On a prosthetic arm's wrist, this button locks the hand's turn and helps to hold the hand on. Pressed, it frees both; a second catch opposite still holds the hand.

Datum: forearm axis; x = 0 at the seam, positive toward the fingers.
- It slides radially in the hand's wrist plate, with a stroke of 2.6 mm.
- Two springs, 3.8 mm across, stand at radius 6, 5.4 mm each side of the middle, 14.4 mm long when the button is out. Together they push with 4 to 6.4 N.
- A 2.5 mm pin along x at radius 17 ends at x = 6 and must keep the button in.
- Socket ring: 28 mm bore; groove 33.2 mm across from x -7.7 to -4.4; in front of it a lip with 24 notches, 2 mm wide out to radius 16.1.
- The ring's mouth is coned, from 31 mm across at x = 0 to the bore at x = -3.2: the hand must click in when pushed on.
- The hand's cover lies at radius 24.
- Torque 3 N m; pull 20 N.
- 300 a year.

The torque decides the material. The cone takes away part of the lip, so the dog bears at a mean radius of 15.2 mm, where 3 N m puts 197 N on it. My dog is 1.85 mm wide and 3 mm long; its root, at radius 13.5, sees 197 x 1.7 / 1.71 = 196 MPa, easy for 7075-T6. The button is milled from bar and nickel plated against sweat.

The head is 17 x 6 mm and ends at radius 28. It stands 4 mm out of the cover and is still proud when pressed. A leg 6 mm wide and 3 mm thick runs back under the lip, with the dog on it and a hook at its end. Both reach radius 16. The hook holds by 2 mm; the dog, in the coned mouth, by 2 mm at its wrist end and 0.7 mm at its finger end. Pressed, both drop to 13.4 and clear the 14 mm bore. A 25 degree ramp on the hook lets the ring's mouth push it in.

Two 4 mm wells hold the springs. A blind slot in the front face, 5.3 mm long, takes the retaining pin and leaves room for the stroke.

CAD program (build123d, mm):

```python
"""Turn button. On the back. It alone has a dog; held against its stop, it lets the hand turn on the other button's hook."""

import math
from build123d import *

CUT = Mode.SUBTRACT
HOOK_X = (-7.3, -4.5)
HOOK_TOP = 16
LEAD_IN = 25
DOG_X = (-3.5, -0.5)
DOG_W = 1.85
BUTTON_X, BUTTON_W, BUTTON_Z, BUTTON_CORNER = (3, 9), 17, (8.8, 28), 2.1
LEG_W = 6
LEG_Z = (10.5, 13.5)
LEG_BLEND = 1.6
LATCH_SPRING_Y, LATCH_SPRING_TOP = 5.4, 20.4
KEEPER_Z = 17
KEEPER_D = 2.5
KEEPER_ROOM = (5.3, 3.2, 3.3)
LOCK_TRAVEL = 3.3
LOCK_CUP = (4.8, 3.2)
PUSH_LINK = 14
WING_BACK = 3.7
CLEVIS_EYE = 8
SPRINGS = {"Grasp": (1.5, 8.4, 4, 14.5, 13.5),  # this part uses only the row "Button"
           "Fold": (0.7, 7.7, 7, 27, CLEVIS_EYE + PUSH_LINK - WING_BACK),
           "Button": (0.4, 3.8, 12, 18.5, 14.4),  # the pair takes 4 to 6.4 N
           "Release": (0.6, 4.2, 12, 19.5, 14.4),  # the pair takes 21 N to move, and 30 N to let the hand go
           "Catch": (0.4, 4, 7, 12.5, 9), "Lock": (0.4, 4.5, 4, 9.5, LOCK_CUP[1] + LOCK_TRAVEL)}
RAMP_RUN = 1 / math.tan(math.radians(LEAD_IN))


def rod(d, a, b, mode=Mode.ADD):
    a, b = Vector(a), Vector(b)
    add(Solid.make_cylinder(d / 2, (b - a).length, Plane(a, z_dir=b - a)), mode=mode)


def hole(d, a, b):
    rod(d, a, b, CUT)


def block(xs, ys, zs, mode=Mode.ADD, corner=0, along=Axis.Z):
    (x0, x1), (y0, y1), (z0, z1) = sorted(xs), sorted(ys), sorted(zs)
    box = Solid.make_box(x1 - x0, y1 - y0, z1 - z0, Plane((x0, y0, z0)))
    add(box.fillet(corner, box.edges().filter_by(along)) if corner else box, mode=mode)


def about(size, middle=0):
    return middle - size / 2, middle + size / 2


def side_plate(points, half, mode=Mode.ADD):
    """An outline of (x, z) points, extruded both ways along Y."""
    with BuildSketch(Plane.XZ) as outline:
        Polygon(*points, align=None)
    extrude(outline.sketch, half, both=True, mode=mode)


def latch_outline(tail=None, play=0):
    """A wrist button's head seen from above; with a tail."""
    with BuildSketch() as outline:
        for back, width in ((BUTTON_X[0], BUTTON_W), (tail, LEG_W))[:2 if tail else 1]:
            with Locations(((back + BUTTON_X[1]) / 2, 0)):
                RectangleRounded(BUTTON_X[1] - back, width, BUTTON_CORNER)
        if tail:
            fillet([outline.vertices().sort_by_distance((BUTTON_X[0], side * LEG_W / 2, 0))[0] for side in (-1, 1)], LEG_BLEND)
        if play:
            offset(amount=play)
    return outline.face()


BUTTON_EDGE, KEY_NOTCH, KEEPER_ROOM_Z = 0.8, 4, KEEPER_Z + (KEEPER_ROOM[0] - KEEPER_D) / 2
HOOK_RAMP = [(HOOK_X[0], HOOK_TOP - 1.1), (HOOK_X[0] + 1.1 * RAMP_RUN, HOOK_TOP)]


def keeper_slot():
    with BuildSketch(Plane.YZ.offset(BUTTON_X[1])) as slot:
        with Locations((0, KEEPER_ROOM_Z)):
            SlotOverall(*KEEPER_ROOM[:2], rotation=90)
    return slot.sketch.face()


def wrist_button(spring):
    """X runs from the seam toward the fingers, Z outward from the forearm's axis. Pressed in, it draws its hook out of the socket ring's groove."""
    middle = sum(BUTTON_X) / 2
    with BuildPart() as button:
        extrude(Pos(0, 0, BUTTON_Z[0]) * latch_outline(), BUTTON_Z[1] - BUTTON_Z[0], dir=(0, 0, 1))
        chamfer(button.edges().group_by(Axis.Z)[-1], BUTTON_EDGE)
        with BuildPart():  # the leg and its hook
            extrude(Pos(0, 0, LEG_Z[0]) * latch_outline(HOOK_X[0]), HOOK_TOP - LEG_Z[0], dir=(0, 0, 1))
            block((HOOK_X[1], BUTTON_X[0]), about(BUTTON_W), (LEG_Z[1], HOOK_TOP), CUT)
            side_plate([*HOOK_RAMP, (HOOK_X[0], HOOK_TOP)], LEG_W, CUT)
        block(BUTTON_X, about(KEY_NOTCH), (0, LEG_Z[0]), CUT)
        for side in (-1, 1):
            hole(SPRINGS[spring][1] + 0.2, (middle, side * LATCH_SPRING_Y, 0), (middle, side * LATCH_SPRING_Y, LATCH_SPRING_TOP))
        extrude(keeper_slot(), KEEPER_ROOM[2], dir=(-1, 0, 0), mode=CUT)
    return button.part


with BuildPart() as button:
    add(wrist_button("Button"))
    block(DOG_X, about(DOG_W), (LEG_Z[1], HOOK_TOP))

result = button.part
```
